On a V-tailed drone, the moving flap on the right tail panel steers both pitch and yaw. It turns ±25° on a 2 mm steel wire. Let y run outboard along that wire and x aft from it. The panel leaves a recess from y -108.5 to 149.5, with its front wall at x -4.7. The panel is about 8 mm thick at the hinge, and its trailing edge runs parallel to the wire, 32 mm behind it.

A 2 mm aluminium horn at y -2.2 drives the flap. Its 5.2 mm eye turns on the wire, and its tang lies at x 4 to 14, up to z 0.5. Air load in cruise comes to 0.04 N m about the hinge, but a stalled servo can bring 0.74 N m through the horn. Weight this far aft has to be balanced at the nose, so keep it light. Yearly need: 100.

Light weight and a closed section point to a hollow flap, and at 100 a year to sintered PA12, which makes it in one piece without a tool. Walls are 0.9 mm at the nose and thicken to 1.2 mm where the hollow ends, 22 mm behind the wire. The section is symmetrical, like the tail's.

The flap is 257 mm long, which leaves 0.5 mm at each end of the recess. Its nose is an arc about the wire, of 4.1 mm radius at the inner end and 3.9 at the outer, so it clears the front wall by at least 0.6 mm at any angle.

Besides the horn's eye, only the two end walls, 3 mm thick, bear on the wire, in holes drilled 2.05 mm; between them the wire runs free in the hollow, which is 6 mm high there. The horn's slot is 2.3 mm wide and cut into a solid block 6 mm wide. The servo's stall torque therefore goes into solid material and not into the thin skin. A 4 mm hole in each end lets the powder out.

The part in build123d (millimetres):

```python
"""Right ruddervator."""

from functools import cache
from build123d import *

SHELL = 0.9
PLY = 3
GLUE_PLAY = 0.3
SLIDE_PLAY = 0.3
BLUNT = 0.7
RUDDER = [(-108, 4.1, 32), (149, 3.9, 32)]
WIRE_D = 2
END_PLAY = 0.5
WIRE_BORE, END_WALL, HORN_EYE = 2.05, 3, 5.2  # the wire runs in drilled holes: in both end walls of a flap, and in its horn
LINK_PLATE = 2
LINK_PLAY = 0.2
CRANK_Y = -LINK_PLATE - LINK_PLAY  # middle of the servo arm and of the horn
TANG = (4, 14, 0.5)  # the horn's tang: from x, to x, top
CUT = Mode.SUBTRACT


def between(a, b, share):
    return a + (b - a) * share


def brick(x=(-100, 1500), y=(-1300, 1300), z=(-500, 500)):
    """A box between two values on each axis."""
    return Solid.make_box(abs(x[1] - x[0]), abs(y[1] - y[0]), abs(z[1] - z[0]), Plane((min(x), min(y), min(z))))


def rod(d, start, end):
    way = Vector(end) - Vector(start)
    return Solid.make_cylinder(d / 2, way.length, Plane(start, z_dir=way))


def rod_y(d, y, x=0, z=0):
    return rod(d, (x, y[0], z), (x, y[1], z))


def control_surface(rows, drop, notch=None, solid=None):
    """A hollow flap with a round nose about its hinge wire."""
    def body(inset, ends):
        sections = []
        for y in ends:
            _, r, chord = (between(a, b, (y - rows[0][0]) / (rows[1][0] - rows[0][0])) for a, b in zip(*rows))
            r, share = r - inset, 1 - 2.2 * inset / (r - BLUNT) * 0.5
            top, bottom = (Vector(0.13 * r, y, side * 0.99 * r) for side in (1, -1))
            heels = [Vector(chord * share, y, side * (0.5 if inset else BLUNT) - drop * share) for side in (1, -1)]
            sections.append(Wire([Edge.make_three_point_arc(top, (-r, y, 0), bottom), *map(Edge.make_line, (bottom, heels[1], heels[0]), (heels[1], heels[0], top))]))
        return Solid.make_loft(sections, ruled=True)

    start, end = rows[0][0], rows[1][0]
    with BuildPart() as room:
        add(body(SHELL, (start + END_WALL, end - END_WALL)))
        add(brick((TANG[0] - 1.5, 50), (CRANK_Y - 3, CRANK_Y + 3)), mode=CUT)
        if notch:
            add([brick((-9, 8), (notch - 6, notch + 6)), brick(y=solid)], mode=CUT)
    with BuildPart() as flap:
        add(body(0, (start, end)))
        add(room.part, mode=CUT)
        add([rod_y(WIRE_BORE, (start, end)), rod_y(WIRE_D + SLIDE_PLAY, (start + END_WALL, end - END_WALL))], mode=CUT)
        eye, slot = (HORN_EYE + GLUE_PLAY) / 2, [CRANK_Y + side * (LINK_PLATE + GLUE_PLAY) / 2 for side in (-1, 1)]
        add([rod_y(2 * eye, slot), brick((-eye, 0), slot, (-20, 0)), brick((0, TANG[1] + GLUE_PLAY / 2), slot, (-20, TANG[2]))], mode=CUT)
        add([rod_y(4, (y - 4, y + 4), 6, -drop / 6) for y in (start, end)], mode=CUT)  # powder leaves by both ends
        if notch:
            add(brick((-9, 4.5), (notch - PLY / 2 - END_PLAY, notch + PLY / 2 + END_PLAY)), mode=CUT)
    return flap.part


@cache
def make_right_ruddervator():
    return control_surface(RUDDER, 0)


result = make_right_ruddervator()
```
